To throw the used tips off a hand-held pipette, the thumb pushes a lever toward the handle, and the lever is the short arm of a toggle. In mm from its pivot, x up the handle and y away from it, the lever turns on a 2 mm pin in a slot 3.9 wide, whose floor is at y −3.3 and whose upper end is at x 3.4; at (−13.5,12.4) a second 2 mm pin joins it to a link, in a fork 3.8 wide that is 3.1 deep behind the pin. It swings 34.7°, works at up to 20 N and must survive 100 N from the thumb, which puts 130 N on the second pin if the tips jam when first met. It is bare to the hand and to 70% ethanol, and 5,000 a year are needed.

The 100 N decides the material: glass-filled nylon, moulded in one piece. With the tips jammed, the second pin presses on its hole with 130 / (2 × 3.6) = 18 MPa, which this nylon carries easily.

The body is a plate 3.6 mm thick, so it runs in both the 3.9 mm slot and the 3.8 mm fork. Both holes are 2.1 mm and turn freely on their pins.

The thumb rest is 10 mm wide, about 20 mm long and curved, so that the force is spread over the thumb. It is about 1.6 mm thick, and the plate runs along under it as a rib. Its lower end reaches out near the link's pin, some 10 mm along the handle from the pivot, where the thumb has the most leverage.

The hub is 6.2 mm across and clears the slot's floor by 0.2 mm. A gate mark there could rub, so the gate sits on a flat 2.5 mm from the pivot, inside the hub's circle.

The part in CadQuery (millimetres):

```python
"""Thumb lever. The toggle's short link, with the curved thumb rest."""

import cadquery as cq

DRAFT = 1
PIN_FREE = 2.1
PIVOT = (82.3, 14)
KNEE = (68.8, 26.4)
WEB_T = 3.6
KNEE_R = 2.6
HUB_D, HUB_FLAT = 6.2, 2.5  # a flat under the thumb lever's hub keeps the gate's vestige inside its circle


def from_pin(pin, *points):
    return [(x - pin[0], y - pin[1]) for x, y in points]


knee = from_pin(PIVOT, KNEE)[0]
top = from_pin(PIVOT, (71.9, 27.1), (78, 23.7), (84.5, 22.3), (91.4, 23))
under = from_pin(PIVOT, (71.7, 25.4), (77.5, 22.1), (84.5, 20.6), (91.4, 21.5))
rest = (
    cq.Workplane("XY")
    .moveTo(*under[0])
    .spline(under[1:], includeCurrent=True)
    .threePointArc(from_pin(PIVOT, (92.1, 22.3))[0], top[-1])
    .spline(top[-2::-1], includeCurrent=True)
    .close()
    .extrude(5, taper=DRAFT)
)
web = (
    cq.Workplane("XY")
    .polyline(from_pin(PIVOT, (67.7, 24.3), (77, 18.9), (79.4, 15), (84.9, 15.5), (86, 17.2), (90.8, 21.7), (84.5, 21.5), (77.8, 22.9), (70.5, 27.5)))
    .close()
    .extrude(WEB_T / 2)
)
knee_boss = cq.Workplane("XY").moveTo(*knee).circle((2 * KNEE_R - 0.3) / 2).extrude(WEB_T / 2)
hub = cq.Workplane("XY").circle(HUB_D / 2).extrude(WEB_T / 2)
below_flat = cq.Workplane("XY", origin=(0, -HUB_FLAT - HUB_D / 2, 0)).box(2 * HUB_D, HUB_D, 2 * WEB_T)
pins = cq.Workplane("XY").pushPoints([knee, (0, 0)]).circle(PIN_FREE / 2).extrude(5, both=True)

result = (
    rest.union(web)
    .union(knee_boss)
    .union(hub)
    .cut(below_flat)
    .mirror("XY", union=True)
    .cut(pins)
)
```
